We need a core for a moulded nylon pinion, to carry torque from a hexagon shaft, 9.9 across flats, into the plastic. The torque is 14 N m, reversing, at every door movement. Keep repeated pressure on the nylon under 20 MPa.

Take the hub's front end as datum. The pinion's bore is 18 across and 11 long from there. Then comes a pocket in its back, 47.5 across and 3 deep, with moulded holes starting at 19 mm radius. The gearmotor's rotating output begins 17 mm from the datum and may touch the hub. The shaft is pushed in from the rear by hand. The pinion must run true on the hub. Volume is 3,000 a year.

A hexagon straight in the nylon would bear only near its corners, so I separate centring from driving. The seat is 18.08 across, 0.08 over the bore, and only centres the pinion. Torque goes through three 5 × 12 dowels on a 14 mm radius, half in the hub's flange and half in the nylon. Each carries 14 / (3 × 0.014) = 333 N; on 5 × 5.2 mm of nylon that is 13 MPa.

The flange is 38 across, which stops where the moulded holes begin, and 6 thick. It sits 3 deep in the pocket and ends at 17, against the motor's output.

Free-cutting steel suits the turning, and the hexagon is broached to 10.08. A cone of 12.2 at the rear mouth guides the shaft in. The seat's front end is tapered 0.5 over 1 mm for pressing.

The part in CadQuery (millimetres):

```python
"""Pinion hub."""

import cadquery as cq
from math import cos, radians

PINION_W = 16
RECESS_DEPTH = 2
HUB_D, HUB_GRIP, HUB_FLANGE_D, HUB_FLANGE_T = 18, 0.08, 38, 6  # the seat only centres the pinion
FLANGE_POCKET_DEPTH = 3
DRIVE_PINS = 3
DRIVE_PIN_R = 14
DRIVE_PIN_D = 5
HEX_AF = 10
HEX_HOLE_AF = 10.08
HEX_MOUTH_D = 12.2
LEAD_IN = 0.3
FLANGE_POCKET_FLOOR = PINION_W - FLANGE_POCKET_DEPTH
HUB_SEAT_L = FLANGE_POCKET_FLOOR - RECESS_DEPTH
HUB_L = HUB_SEAT_L + HUB_FLANGE_T


def hexagon_bore(low, high):
    """The seat of the output shaft, with a 45 degree lead-in at its upper end."""
    lead_in = (HEX_MOUTH_D - HEX_AF) / 2
    mouth = cq.Solid.makeCone(HEX_AF / 2, HEX_MOUTH_D / 2, lead_in, pnt=cq.Vector(0, 0, high - lead_in))
    return (
        cq.Workplane("XY", origin=(0, 0, low))
        .polygon(6, HEX_HOLE_AF / cos(radians(30)))
        .extrude(high - low)
        .union(cq.Workplane(obj=mouth))
    )


seat, flange = (HUB_D + HUB_GRIP) / 2, HUB_FLANGE_D / 2
hub = (
    cq.Workplane("XZ")
    .lineTo(seat - 0.5, 0)
    .lineTo(seat, 1)
    .lineTo(seat, HUB_SEAT_L - 0.4)
    .tangentArcPoint((seat + 0.4, HUB_SEAT_L), relative=False)
    .lineTo(flange, HUB_SEAT_L)
    .lineTo(flange, HUB_L)
    .lineTo(0, HUB_L)
    .close()
    .revolve(360, (0, 0, 0), (0, 1, 0))
    .cut(hexagon_bore(0, HUB_L))
    .copyWorkplane(cq.Workplane("XY", origin=(0, 0, HUB_L)))
    .polarArray(DRIVE_PIN_R, 0, 360, DRIVE_PINS)
    .cskHole(DRIVE_PIN_D, DRIVE_PIN_D + 2 * LEAD_IN, 90)
)

result = hub
```
